If a finger of our prosthetic hand is knocked, it folds away from its drive pin. This spring pushes the pin home again. It sits in one cheek of the finger; a mirrored one serves the other cheek.

Datum, mm: knuckle axis; x outward from the finger's middle, z along the finger, y backward.

The cheek has a ring groove from radius 2.65 to 4.15, floor x 4.7, open at x 7.5, where a ø6 pivot head partly covers it. From its back side a slot runs along z to z 6, to hold one end. A recess with its floor at x 6.6 leads from the groove past the pin and gives the other end room for its swing; its palmward wall keeps the spring wound up while the pin is out.

The ø2.5 pin lies 9 from the axis, 51° palmward of z. Its clip groove is ø1.5, 1.1 wide, centred at x 7.1. The spring must clip in there and also keep the pin from sliding out. Hold it with 33 N mm; a knock moves it 25° towards z.

Open to dust and damp. 400 a year.

A torsion coil fits the ring groove. I use 0.8 mm stainless spring wire at 3.3 mm mean radius once fitted, close wound with about 2.4 turns. That makes it 2.8 mm wide, flush with the cheek.

The two ends bend too, and count as (6 + 7.8) / (3π × 6.6) = 0.22 turns. The rate is 190,000 × 0.41 / (64 × 6.6 × 2.66) = 69 N mm per radian, or 1.2 N mm per degree. Winding it about 27° on fitting gives the 33 N mm, and a full knock raises that to 63. The wire then sees about 660 and 1,250 MPa before curvature is counted, which is work for spring wire.

The program draws the spring free, as it is to be made. Made to its fitted shape, 879° of coil, it would hold the pin with none of the 33 N mm. So its leg stands 27° further palmward, which is 852° of coil at 3.4 mm mean radius; fitting winds it to 879° at 3.3 mm.

It is wound left-handed, so that it climbs out of this cheek and the knock winds it tighter. The 6 mm tail lies in the slot. The 9.2 mm leg touches the floor of the pin's groove 7.8 mm along and reaches 1.4 mm past it, which also clips the pin.

CAD program (CadQuery, mm):

```python
"""Left fold spring, drawn free: fitting winds it up and brings its leg onto the pin.

The origin lies on the knuckle axis at the brief's x 5.1, level with the middle of the tail's wire.
The program's x is the brief's y, its y runs against the brief's z, and its z against the brief's x.
"""

import math
import cadquery as cq

CRANK_R = 9
CRANK_ANGLE = 51
FOLD_R, FOLD_WIRE, FOLD_PITCH, FOLD_TURNS, FOLD_TAIL, FOLD_LEG = 3.3, 0.8, 0.82, 2, 6, 9.2  # as fitted: the coil's mean radius, wire, pitch and full turns, then the lengths of its two ends
CLIP_D = 1.5
FOLD_WIND = 27  # degrees that fitting winds it up, for 33 N mm on the pin
Y = cq.Vector(0, 1, 0)
FOLD_END = CRANK_ANGLE + math.degrees(math.acos((FOLD_R + (CLIP_D + FOLD_WIRE) / 2) / CRANK_R))  # where the leg leaves the coil
FOLD_ANGLE = 360 * FOLD_TURNS + 270 - FOLD_END
FREE_ANGLE = FOLD_ANGLE - FOLD_WIND
r = FOLD_R * FOLD_ANGLE / FREE_ANGLE  # the same length of wire, unwound
d = FOLD_WIRE
pitch = FOLD_PITCH * FOLD_ANGLE / FREE_ANGLE  # the same width, with room for the turns to wind up
angle = FREE_ANGLE
legs = (FOLD_TAIL, FOLD_LEG)
hand = -1

coil = cq.Wire.makeHelix(pitch, pitch * angle / 360, r).Edges()[0]
start, end = coil.startPoint(), coil.endPoint()
leg_dir = cq.Vector(-math.sin(math.radians(angle)), math.cos(math.radians(angle)), 0)
wire = cq.Wire.assembleEdges([
    cq.Edge.makeLine(start - Y * legs[0], start),
    coil,
    cq.Edge.makeLine(end, end + leg_dir * legs[1]),
])

part = (
    cq.Workplane("ZX", origin=(r, -legs[0], 0))
    .circle(d / 2)
    .sweep(wire, isFrenet=True, transition="transformed")
)
if hand < 0:
    part = part.mirror("XY")

result = part
```
